An arm hangs beside a toy robot's gearbox and should stay at any angle a child sets, against 0.4 mN m from its own weight; a pull of about 10 N should take it off undamaged. This piece carries it. The gearbox side has two holes for 3.2 mm pins, 3 deep and 7 apart, one behind the other. They are 3.34 mm wide, and in their inner half three ribs leave 3.1 mm, which grips the pins. The arm's axis is 4.6 mm under the rear hole, and its inner face 18 mm out. From that face its bore is 4.15 mm wide for 6.2 mm, then 3.9 mm for 1.2 mm, then 5.6 mm.

A leg moves underneath, 1.0 to 3.4 mm out from the gearbox, and comes within 3.3 mm of the holes' line. Further out a wheel sweeps a radius of 17.4 mm about an axis 27.6 mm below and 2 mm ahead of the front hole. 200,000 are made a year.

Friction has to hold the arm, and yet the arm must come off, so one split peg does both. It is 4 mm thick where the arm's land is 3.9. With ±0.036 mm on each, 0.028 to 0.172 mm of squeeze is left. A slit 7.8 mm deep makes two long, soft prongs, so that this spread changes the grip less. Beads stand 0.26 mm proud behind the land, and their 35 degree back slope lets go to a pull.

The rest is a hollow ABS moulding with 1.2 mm walls that bridges 16.9 mm from the gearbox to its end wall, above the wheel. Its inner end is cut back to 4.3 mm from the gearbox, up to 1.8 mm under the holes' line, which leaves the leg 1.5 mm above and 0.9 mm beside it. Two 3.2 mm pins run through the hollow from the end wall into the gearbox, and two of them stop it from turning.

The part in CadQuery (millimetres):

```python
"""Right shoulder, drawn as the left one and mirrored at the end.

The origin is on the robot's middle plane and the wheel's axis; -y is forward and z is up.
The gearbox's side is at x = -10.5 in the result (+10.5 as drawn), and the holes' line at z = 27.6.
"""

from math import radians, tan
import cadquery as cq

RIB = 1.2
DRAFT, SLIM_DRAFT = 1, 0.6  # of walls; of ribs, pegs and sockets
LEAD = 0.3  # lead-in of pegs and sockets
TORSO_X = 10.5
SHOULDER_PINS, SHOULDER_PIN_D = [(2, 27.6), (9, 27.6)], 3.2
SHOULDER = [(-4.6, 22.8, 1.6), (2.5, 22.2), (6, 18, 3), (14.4, 18, 3), (14.7, 29, 1.6), (9.6, 33.7, 1.6), (6, 33.8, 3), (-4.6, 30.8, 1.6)]
SHOULDER_X, SHOULDER_RELIEF = (TORSO_X, 27.4), (14.8, -0.5, 25.8)
ARM_AT, ARM_PEG_D, ARM_X = (9, 23), 4, 28.5
ARM_BEAD = 0.26
ARM_BEAD_W = 1.4
ARM_PEG_X = 37.8
ARM_SLIT = 1.4
ARM_SLIT_X = 30
ARM_BOSS_D = 8
ARM_HOLE_X = 35.9
BEAD_RAMP, BEAD_CREST = 35, 0.4  # the back of a split peg's bead slopes so, and lets go to a pull of about 10 N


def side(x, at=(0, 0)):
    return cq.Workplane("YZ", origin=(x, *at))


def outline(points):
    """A polygon; a point's third number rounds that corner."""
    corners = [p[:2] for p in points]
    sketch = cq.Sketch().polygon([*corners, corners[0]])
    for point in points:
        if len(point) > 2:
            corner = cq.selectors.NearestToPointSelector((point[0], point[1], 0))
            sketch = sketch.reset().vertices(corner).fillet(point[2])
    return sketch.reset()


def inset(points, by):
    """The counterclockwise polygon with every side moved inward."""
    moved = []
    for before, point, after in zip(points[-1:] + points[:-1], points, points[1:] + points[:1]):
        a, b = (cq.Vector(p[1] - q[1], q[0] - p[0], 0).normalized() for p, q in ((before, point), (point, after)))
        shift = (a + b) * (by / (1 + a.dot(b)))
        moved.append((point[0] + shift.x, point[1] + shift.y, *(r - by for r in point[2:])))
    return moved


def peg(plane, d, length, fit=3):
    """A peg along the plane's x: a drafted shank, a straight end that fits, and a lead-in."""
    shank = length - fit
    root = [(0, d / 2 + shank * tan(radians(SLIM_DRAFT))), (shank, d / 2)] if shank > 0 else [(0, d / 2)]
    return (
        cq.Workplane(plane)
        .polyline([(0, 0), *root, (length - LEAD, d / 2), (length, d / 2 - LEAD), (length, 0)])
        .close()
        .revolve(360, (0, 0, 0), (1, 0, 0))
    )


def bead(r, catch, height, end, width):
    """Two beads on a split peg along x, toward +y and -y: a ramp at the back, a crest and a long lead-in."""
    crest = catch + height / tan(radians(BEAD_RAMP))
    return (
        cq.Workplane("XY", origin=(0, *ARM_AT))
        .polyline([(catch, 0), (catch, r), (crest, r + height), (crest + BEAD_CREST, r + height), (end, r - LEAD), (end, 0)])
        .close()
        .revolve(360, (0, 0, 0), (1, 0, 0))
        .intersect(side(catch, ARM_AT).rect(4 * r, width).extrude(end - catch))
    )


def outward(x, at):
    return cq.Plane(origin=(x, *at), xDir=(1, 0, 0), normal=(0, 0, 1))


def inward(x, at):
    return cq.Plane(origin=(x, *at), xDir=(-1, 0, 0), normal=(0, 0, 1))


def shoulder_body(wall):
    length = SHOULDER_X[1] - SHOULDER_X[0] - wall
    near = outline(inset(SHOULDER, wall))
    far = outline(inset(SHOULDER, wall + length * tan(radians(DRAFT))))
    return side(SHOULDER_X[0]).placeSketch(near, far.moved(cq.Location(cq.Vector(0, 0, length)))).loft()


def shoulder_relief():
    """Room for the leg's guide."""
    at = (SHOULDER_RELIEF[1] + 10, SHOULDER_RELIEF[2] - 10)
    return side(SHOULDER_X[0], at).rect(20, 20).extrude(SHOULDER_RELIEF[0] - SHOULDER_X[0])


def bead_window(way):
    """The room under a bead of the arm's peg; it runs through the shoulder's end wall."""
    flat = (ARM_PEG_D ** 2 - ARM_BEAD_W ** 2) ** 0.5 / 2
    top = ARM_HOLE_X - (ARM_PEG_D / 2 - flat) / tan(radians(BEAD_RAMP))
    bottom = SHOULDER_X[1] - RIB
    growth = 2 * (top - bottom) * tan(radians(SLIM_DRAFT))
    return (
        side(bottom, (ARM_AT[0] + way * (flat + 0.5), ARM_AT[1]))
        .rect(1 + growth, ARM_BEAD_W + growth)
        .workplane(offset=top - bottom)
        .rect(1, ARM_BEAD_W)
        .loft()
    )


def arm_slit():
    """The slit that splits the arm's peg, with a round root."""
    root = ARM_SLIT_X + ARM_SLIT / 2
    growth = 2 * 10 * tan(radians(SLIM_DRAFT))
    slit = (
        side(root, ARM_AT)
        .rect(ARM_SLIT, 6)
        .workplane(offset=10)
        .rect(ARM_SLIT + growth, 6 + growth)
        .loft()
    )
    return slit.union(cq.Workplane("XY", origin=(root, *ARM_AT)).circle(ARM_SLIT / 2).extrude(3, both=True))


def make_left_shoulder():
    end = SHOULDER_X[1]
    part = shoulder_body(0).faces(">X").edges().fillet(0.6)
    part = part.cut(shoulder_body(RIB)).cut(shoulder_relief())
    for at in SHOULDER_PINS:
        part = part.union(peg(inward(end - RIB, at), SHOULDER_PIN_D, end - RIB - TORSO_X + 3))
    part = part.union(side(end, ARM_AT).circle(ARM_BOSS_D / 2).extrude(ARM_X - 0.1 - end))
    part = part.union(peg(outward(ARM_X - 0.1, ARM_AT), ARM_PEG_D, ARM_PEG_X - ARM_X + 0.1, 10))
    for way in (1, -1):
        part = part.cut(bead_window(way))
    part = part.union(bead(ARM_PEG_D / 2 - 0.2, ARM_HOLE_X - 0.2, ARM_BEAD + 0.2, ARM_PEG_X, ARM_BEAD_W))  # keeps the arm on until it is pulled
    return part.cut(arm_slit())


result = make_left_shoulder().mirror("YZ")
```
